A dark three-pointed trim decorates each wheel on the right side of a pool robot and hides the wheel cover's screws. From the wheel's axis and the cover's flat front face, the three screw heads are at radius 31 mm, 120° apart, 5.5 mm across and 2.4 mm high, and a moulding stub 3 mm across and 3.5 mm high stands in the middle. At the same angles are slots of 6.4 x 2.4 mm, each with the middle of its outer long side at radius 45 and a catching edge on that side, 9 mm behind the face. Their long sides are all parallel, and square to the radius at one of them. The flat face ends at radius 70, and the trim may stand up to 10 mm proud. It turns with the wheel, meets kerbs and sun, and must come off for a belt change. The yearly need is 40,000.

A hollow star with a 1.8 mm wall hides the screws at little weight. Its arms reach radius 67, inside the flat face. The body is 5.6 mm high and carries a smaller star 1.3 mm higher, 6.9 mm in all. Inside, the ceiling is 3.8 mm above the cover, which clears the screw heads by 1.4 mm and the stub as well. The hollow follows the raised star, so the wall stays even there. It does not at the three snap arms, whose roots are 2.1 mm thick on the 1.8 mm ceiling and will leave sink marks in the show face. The mould must give that face a matt, spark-eroded texture to hide them.

Three snap arms hang from the ceiling. They are stout inside the trim and bend only over the last 9 mm. There each is 0.86 mm thick at its root and 1.18 mm at the barb, which gives 1.27 times the strain of an even arm of 0.86 mm: 1.27 x 1.5 x 0.86 x 0.7 / 9² = 1.4%. That holds only for a rounded root. The arm starts to bend at an inner corner on its stretched side, and a sharp one can about double the strain, past the 2% or so that ASA bears. So the corner has a radius of 0.4 mm, nearly half the arm's thickness there, which adds only about a fifth: 1.2 x 1.4 = 1.7%. The radius lies just below the cover's face, and outside the arm it would meet the slot's square edge and hold the trim off the cover. So the arm's root is set in by 0.4 mm, which keeps the radius within the slot, and the arm leans out from there to the barb. The barbs' holding face slopes 45° from square to the pull, so that the trim can be prised off. ASA on ASA has a friction of about 0.6 or more, and a slope of 30° would give 0.6 x tan 60° = 1.04, where a face locks from 1 up; 45° gives 0.6 x tan 45° = 0.6. An arm takes about 1.27 x 3 x 2200 x 0.32 x 0.7 / 9³ = 2.6 N to bend, so each lets go at about 2.6 x (0.6 + 1) / (1 - 0.6) = 10 N. The three together hold the trim, which weighs 10 g, with about 30 N. The barbs all lie along one direction, as the slots do, and three small slides free them. The material is ASA, for the sun.

CAD program (FreeCAD, mm):

```python
"""Right trim."""

import math

import FreeCAD as App
import Part
from FreeCAD import Vector

HOOK_W, HOOK_T, BARB, BARB_RAMP = 6, 1.2, 0.75, 45  # the ramp is in degrees from square to the pull, and lets the trim be prised off
HOOK_R = 0.4  # rounds the stretched corner where an arm starts to bend; the corner is set in as far, so that the round clears the slot's edge
COVER_T = 2
TRIM_HOOK_R = 45
CATCH_H = 7
ARMS = (0, 120, 240)
TRIM = [(67, 10), (55, -6), (26, -108.5)]  # tip, shoulder and notch of one arm: radius, angle
TRIM_STAR = [(38, -1), (31, -13), (14.5, -125)]
TRIM_H, STAR_H, TRIM_T = 5.6, 1.3, 1.8


def lean(depth, degrees):
    """How far a drafted face moves over that depth."""
    return abs(depth) * math.tan(math.radians(degrees))


def polar(r, degrees):
    return r * math.cos(math.radians(degrees)), r * math.sin(math.radians(degrees))


def outline(corners, h, grow):
    """The clockwise corners (x, y) at height h, with the sides set out by grow."""
    points = [Vector(x, y, h) for x, y in corners]
    ring = []
    for k, point in enumerate(points):
        a = (point - points[k - 1]).normalize()
        b = (points[(k + 1) % len(points)] - point).normalize()
        out = Vector(-a.y - b.y, a.x + b.x, 0) * (1 / (1 + a.dot(b)))
        ring.append(point + out * grow)
    return ring


def face_of(points):
    return Part.Face(Part.makePolygon(points + points[:1]))


def stack(*levels):
    """Straight-sided solid through levels (corners, height, grow)."""
    rings = [outline(*level) for level in levels]
    faces = [face_of(rings[0]), face_of(rings[-1])]
    for lower, upper in zip(rings, rings[1:]):
        for k in range(len(lower)):
            faces.append(face_of([lower[k - 1], lower[k], upper[k], upper[k - 1]]))
    return Part.Solid(Part.Shell(faces))


def hook(at, turn, grip, stout):
    """A snap arm that hangs from the point. Its barb faces the turn's way and catches grip below; where no slide reaches, the arm is as stout as the barb."""
    root = [(BARB + 0.05, 0), (BARB, -stout), (-HOOK_R, -stout)]
    crest, tip = -grip - lean(BARB, BARB_RAMP), -grip - 2.8
    profile = [(-HOOK_T - 0.1, 0), *root, (0, -grip), (BARB, crest), (BARB, crest - 0.4), (-0.18, tip), (0.05 - HOOK_T, tip)]
    arm = face_of([Vector(x, -HOOK_W / 2, z) for x, z in profile]).extrude(Vector(0, HOOK_W, 0))
    corner = Vector(-HOOK_R, 0, -stout)
    arm = arm.makeFillet(HOOK_R, [e for e in arm.Edges if e.CenterOfMass.distanceToPoint(corner) < 1e-3])
    arm.Placement = App.Placement(at, App.Rotation(Vector(0, 0, 1), turn))
    return arm


def star(arm):
    return [polar(r, a - turn) for turn in ARMS for r, a in arm]


def make_left_trim():
    ceiling = TRIM_H - TRIM_T
    trim = stack((star(TRIM), 0, 0), (star(TRIM), TRIM_H - 1, -0.3), (star(TRIM), TRIM_H, -1.3))
    trim = trim.fuse(stack((star(TRIM_STAR), TRIM_H, 0), (star(TRIM_STAR), TRIM_H + STAR_H, -1))).removeSplitter()
    trim = trim.cut(stack((star(TRIM), 0, -TRIM_T), (star(TRIM), ceiling, -TRIM_T - 0.3)))
    trim = trim.cut(stack((star(TRIM_STAR), ceiling, -1.2), (star(TRIM_STAR), ceiling + STAR_H, -2)))
    hooks = [hook(Vector(*polar(TRIM_HOOK_R, a), ceiling), 180 * bool(a), ceiling + COVER_T + CATCH_H, ceiling) for a in ARMS]
    return trim.multiFuse(hooks).removeSplitter()


result = make_left_trim().mirror(Vector(0, 0, 0), Vector(0, 1, 0))
Part.show(result)
```
